Air at 4 to 7 bar lifts this part against two springs to open a valve. Heights are from the outside of the cylinder's floor, valve shut.

- Cylinder: 72 mm bore; floor surface at 4.5 mm with a 5 mm cove. The piston must never rest on it, as the valve's seat is the lower stop.
- A spindle guide, 20 mm across, stands in the middle up to 27 mm.
- Spindle: M8 stem, unthreaded up to 37.4 mm. A 16 mm washer supports the piston at 33 mm; another washer and a nut clamp it from above.
- Springs: 55 mm outside with 5.5 wire, and 38 mm outside with 4 wire. Both seat at 16 mm and must stay centred; 1,350 N at full lift.
- Upper stop: a ring at 29 mm, radii 33.5 to 35.2, to be met after 8 mm. It takes 1,420 N at 7 bar.
- Seals: O-rings 66.5 × 3 and 8 × 1.5. Up to 60 °C. 6,000 a year.

The guide stands where a flat piston would be, so I make a cup with a hollow crown, 25 mm tall, that rides over it. The crown's 4 mm roof is clamped between the washers. Glass-filled PPS keeps its stiffness at 60 °C, and the shape is moulded.

The plate is 4 mm thick, with 18 ribs under it. They end at 8 mm, more than 3 mm above the floor, so the valve's seat stays loaded even as parts settle.

The rim is 9 mm high, from 12 to 21 mm, and meets the stop after 8 mm of lift. Its groove is 67 mm across, which leaves 2.5 mm for the 3 mm O-ring, about 17 percent squeeze. Rim and groove are turned after moulding, so no parting line crosses the seal.

A raised ring at 20.7 mm radius sits in the gap between the springs and centres both. A recess round the stem takes the small O-ring.

The part in build123d (millimetres):

```python
"""Piston. A ribbed cup whose crown rides over the spindle post.

z = 0 is the plate's underside, 12 mm above the outside of the cylinder's floor with the valve shut.
"""

from math import radians, tan
from build123d import *

DRAFT = 1
PLAY = 0.1  # a side: the play of slip fits, and the draft of short walls
CYLINDER_D = 72
POST_D = 20
RIBS = 18
RIB_T = 1.8
STEM_D = 8
PISTON_D = CYLINDER_D - 0.3
PISTON_T = 4
SKIRT_H = 9
GROOVE_D, GROOVE_W = 67, 4  # for an O-ring 66.5 x 3; shallow, since the PVDF bore grows with heat and air pressure
CROWN_D, CROWN_H, RECESS_D, RECESS_H = 28, 25, 10.4, 2
CENTRING_R, CENTRING_H = 20.7, 3  # a ring between the springs


def lean(height, angle=DRAFT):
    return height * tan(radians(angle))


def down_from(z):
    return Plane((0, 0, z), (1, 0, 0), (0, 0, -1))


def outline(*points):
    """A closed figure in the XZ plane; a third number rounds that corner."""
    with BuildSketch(Plane.XZ) as sketch:
        Polygon(*[point[:2] for point in points], align=None)
        for x, z, radius in (point for point in points if len(point) == 3):
            fillet(sketch.vertices().sort_by_distance((x, z))[0], radius)
    return sketch.sketch


def ribs(z, inner, outer, height, count=RIBS, thick=RIB_T):
    """Radial ribs that stand on the level z, or hang from it."""
    with BuildPart() as star:
        with BuildSketch(Plane.XY.offset(z) if height > 0 else down_from(z)):
            with PolarLocations((inner + outer) / 2, count):
                Rectangle(outer - inner, thick)
        extrude(amount=abs(height), taper=DRAFT)
    return star.part


def ring_rib(z, r, height):
    tip = RIB_T / 2 - lean(abs(height))
    with BuildPart() as ring:
        revolve(outline((r - RIB_T / 2, z), (r + RIB_T / 2, z), (r + tip, z + height), (r - tip, z + height)))
    return ring.part


r, crown, roof = PISTON_D / 2, CROWN_D / 2, CROWN_H - PISTON_T
skirt, hollow = GROOVE_D / 2 - 2, POST_D / 2 + 1
with BuildPart() as piston:
    revolve(outline((0, roof), (hollow, roof, 1.5), (hollow + lean(roof), 0), (r, 0), (r, SKIRT_H), (skirt + PLAY, SKIRT_H),
                    (skirt, PISTON_T, 1), (crown + lean(roof), PISTON_T, 0.6), (crown, CROWN_H, 1), (0, CROWN_H)))
    add(ring_rib(PISTON_T, CENTRING_R, CENTRING_H))
    add(ribs(0, hollow + 1, skirt + 1, -PISTON_T))
    chamfer(piston.edges().filter_by(GeomType.CIRCLE).group_by(SortBy.RADIUS)[-1].sort_by(Axis.Z)[0], 0.5)
    with BuildSketch(Plane.XY.offset(SKIRT_H / 2)):
        Circle(CYLINDER_D / 2)
        Circle(GROOVE_D / 2, mode=Mode.SUBTRACT)
    extrude(amount=GROOVE_W / 2, both=True, mode=Mode.SUBTRACT)
    with Locations((0, 0, CROWN_H)):
        CounterBoreHole(STEM_D / 2 + PLAY, RECESS_D / 2, RECESS_H, PISTON_T)

result = piston.part
```
